A toy robot's left hand is fixed, half closed, and made as a front and a back half that meet on an upright plane; this is the back half. From the datum at the wrist's centre on that plane, an 18.2 mm opening in the forearm lies above, with a post 8.2 mm thick crossing it at 8 mm, and below hangs a loose ring with an 18.3 mm bore, whose underside is 1.9 mm down and whose skirt, 38 mm across between its inner ribs, ends 7.4 mm down. Children will pull the hand downward with 70 N, shared by the halves, and 60,000 are needed a year.

The hand hangs from the forearm's post, so a half-round stub of 9 mm radius rises through ring and opening, with an 8.5 mm hole for the post. Under load the post bears on the strip above the hole, 2.2 mm high and 1.8 mm thick. Half of 70 N bends it to about 25 MPa, which ABS should stand; it is the part's weak spot and needs a pull test.

Below the ring the palm is 13 mm deep, so its corners pass inside the skirt. Palm and thumb are hollowed to walls of about 1.8 mm so that they don't sink. The middle fingers stand slightly proud, and shallow grooves and a knuckle disc mark the joints, all drawn along the pull.

One screw enters from behind in a sunk well below the wrist. Above, the forearm's opening keeps the two stubs together, with 0.2 mm of play; the post runs across their parting and can't. The part is injection moulded in a two-plate mould.

The part in FreeCAD (millimetres):

```python
"""Hand back."""

import math

import FreeCAD as App
import Part
from FreeCAD import Vector

THIN = 1.5
PLAY = 0.2
RIB_DRAFT = 0.6
SHUT_OFF = 5
DEEP = 45
BOSS, SCREW_CLEAR, WELL, WELL_BOSS, SPIGOT, SEAT = 5.2, 2.9, 5.3, 8, 1, 2.6  # for tapping screws 2.6 x 8
RELIEF = 0.8
CORNER = THIN / 2
ROOT = 0.45
WRIST_D = 18
WRIST_PIN = 8
HAND = [(-10, -2), (11, -2), (13.5, -14, 4), (13, -24, 3), (11.5, -39, 3), (0.5, -49, 1.5), (-6.5, -43, 1.5), (1.5, -34.5), (1.5, -25), (-9, -19, 2)]
FINGERS = [(5, -20), (13.9, -22), (12.3, -39.5, 3), (0.3, -50.3, 1.5), (-7.6, -43.2, 1.5), (0.7, -34.2), (0.7, -23)]
KNUCKLE, KNUCKLE_D, FINGER_SEAMS = (8.5, -19), 7, [((4.2, -24), (4.2, -35)), ((3.8, -36), (-2.8, -44)), ((5.2, -36), (10, -38))]
HAND_CORNER = 3.1  # the room's corners, taken at the skin
THUMB, HAND_DEPTH, HAND_SCREWS = [(-4, -7), (-11, -7), (-18, -15, 3), (-18, -30, 1.5), (-9.5, -31, 1.5), (-8, -21), (-4, -17)], 13, [(3, -13)]


def sin(angle):
    return math.sin(math.radians(angle))


def cos(angle):
    return math.cos(math.radians(angle))


def tan(angle):
    return math.tan(math.radians(angle))


def polar(radius, angle, centre=(0, 0)):
    return (centre[0] + radius * cos(angle), centre[1] + radius * sin(angle))


def oblong(x0, x1, y0, y1):
    return [(x0, y0), (x1, y0), (x1, y1), (x0, y1)]


def outline(points, z=0, grow=0):
    """A closed wire through corners (x, y) or (x, y, radius), moved outward by grow."""
    spots = [Vector(p[0], p[1], z) for p in points]
    hand = math.copysign(1, sum(a.x * b.y - b.x * a.y for a, b in zip(spots, spots[1:] + spots[:1])))
    corners = []
    for k, spot in enumerate(spots):
        into = (spot - spots[k - 1]).normalize()
        out = (spots[(k + 1) % len(spots)] - spot).normalize()
        turn = math.atan2(into.cross(out).z, into.dot(out))
        spot = spot + (into + out).cross(Vector(0, 0, hand)) * (grow / (1 + into.dot(out)))
        r = points[k][2] if len(points[k]) > 2 else 0
        if r:
            r = max(r + grow * hand * math.copysign(1, turn), 0.2)
            leg, rise = r * math.tan(abs(turn) / 2), r / math.cos(turn / 2) - r
            corners.append([spot - into * leg, spot + (out - into).normalize() * rise, spot + out * leg])
        else:
            corners.append([spot])
    edges = []
    for corner, following in zip(corners, corners[1:] + corners[:1]):
        if len(corner) > 1:
            edges.append(Part.Arc(*corner).toShape())
        edges.append(Part.LineSegment(corner[-1], following[0]).toShape())
    return Part.Wire(edges)


def prism(points, z0, z1, draft, grow=0):
    """An outline at z0, drawn to z1; it narrows by the draft, or widens if that is negative."""
    return Part.makeLoft([outline(points, z0, grow), outline(points, z1, grow - abs(z1 - z0) * tan(draft))], True, True)


def post(at, d, z0, z1, draft):
    """A round post, d across at z0, drawn to z1 like a prism."""
    length = abs(z1 - z0)
    cone = Part.makeCone(d / 2, d / 2 - length * tan(draft), length, Vector(*at, z0), Vector(0, 0, z1 - z0))
    return cone.rotated(Vector(*at, 0), Vector(0, 0, 1), 53)


def rib(a, b, z0, z1, thick):
    """A rib from a to b with its edge at z0, thickening toward the wall at z1."""
    angle = math.degrees(math.atan2(b[1] - a[1], b[0] - a[0]))
    return prism([polar(thick / 2, angle + turn, end) for end, turn in ((a, 90), (a, -90), (b, -90), (b, 90))], z0, z1, -RIB_DRAFT)


def turned(profile, at=(0, 0)):
    """A body of revolution about z through (radius, z)."""
    wire = Part.makePolygon([Vector(r, 0, z) for r, z in profile + profile[:1]])
    solid = Part.Face(wire).revolve(Vector(0, 0, 0), Vector(0, 0, 1), 360)
    return solid.rotated(Vector(0, 0, 0), Vector(0, 0, 1), 53).translated(Vector(*at, 0))


def lying(profile):
    """The half below z = 0 of a body of revolution about y through (radius, y)."""
    return Part.Face(outline(profile)).revolve(Vector(0, 0, 0), Vector(0, 1, 0), 180)


def round_way(r, y0, y1):
    """Half of a round opening along y, for a room. Its ends lean, for there core and cavity shut on each other."""
    lean = r * tan(SHUT_OFF)
    bore = lying([(0, y0 - r), (r, y0 - r), (r, y1 + r), (0, y1 + r)])
    return bore.common(prism(oblong(-2 * r, 2 * r, y0 - lean, y1 + lean), 0, -2 * r, SHUT_OFF))


def screw_posts(spots):
    """What stands in a room for the screws that close it: wells with a recess for the boss."""
    recess, r = BOSS / 2 + PLAY / 2, WELL_BOSS / 2
    return [turned([(0, -SPIGOT), (recess, -SPIGOT), (recess + 0.1, 1), (r, 1), (r + DEEP * tan(RIB_DRAFT), -DEEP), (0, -DEEP)], at) for at in spots]


def screw_seats(spots):
    """What those screws need of a skin: sunk seats."""
    r = SCREW_CLEAR / 2
    return [turned([(0, 0), (r - 0.05, 0), (r, -SEAT), (WELL / 2, -SEAT), (WELL / 2 + DEEP * tan(RIB_DRAFT), -DEEP), (0, -DEEP)], at) for at in spots]


def edges_at(shape, z):
    """Its edges that lie flat at this height."""
    return [edge for edge in shape.Edges if all(abs(p.z - z) < 0.001 for p in edge.discretize(3))]


def blunt(solid, z, r):
    """The solid with its edges at this height rounded."""
    return solid.makeFillet(r, edges_at(solid, z))


def cross_hole(at, depth):
    """The hole by which a tube hangs on a screw boss of the shell round it."""
    d = WELL_BOSS + 2 * depth * tan(RIB_DRAFT) + 0.3
    return post(at, d, -(depth + 0.5), -(depth - 6), RIB_DRAFT)


def hand_tools():
    """Drawn about the wrist's centre, with y up and the halves' plane at z = 0; the back half lies toward -z. The middle fingers stand a little proud of the outer ones."""
    r, thumb, top = WRIST_D / 2, 4, WRIST_PIN + 6.5

    skin = prism(HAND, 0, -(HAND_DEPTH - 1), 1.5)
    skin = skin.multiFuse([
        prism(HAND, -(HAND_DEPTH - 1), -HAND_DEPTH, 35, -(HAND_DEPTH - 1) * tan(1.5)),
        prism(FINGERS, 0, -HAND_DEPTH / 2, 1.5),
        prism(THUMB, 0, -thumb, 3),
        post(KNUCKLE, KNUCKLE_D, -(HAND_DEPTH - 0.1), -(HAND_DEPTH + RELIEF), 30),
    ]).removeSplitter()
    skin = skin.cut([rib(*seam, -(HAND_DEPTH - 0.3), -(HAND_DEPTH + 1), 0.6) for seam in FINGER_SEAMS])
    skin = skin.fuse(lying([(0, -5), (r, -4), (r, top), (0, top + 0.8)])).removeSplitter()
    skin = skin.cut([cross_hole((0, WRIST_PIN), r)] + screw_seats(HAND_SCREWS))

    rooms = []
    for points, floor, draft in ((HAND, -(HAND_DEPTH - 1.8), 1.5), (THUMB, -(thumb - 1.8), 3)):
        rounded = [(x, y, max([HAND_CORNER, *given])) for x, y, *given in points]
        rooms.append(blunt(prism(rounded, 0, floor, draft, -1.7), floor, CORNER))
    rooms.append(round_way(r - 1.8, -5, top + 1))
    room = rooms[0].multiFuse(rooms[1:]).removeSplitter()
    room = room.cut(screw_posts(HAND_SCREWS))
    roots = [edge for edge in edges_at(room, -(HAND_DEPTH - 1.8)) if len(edge.Vertexes) == 1]
    return skin, room.makeFillet(ROOT, roots)


skin, room = hand_tools()
result = skin.cut(room).removeSplitter()
Part.show(result)
```
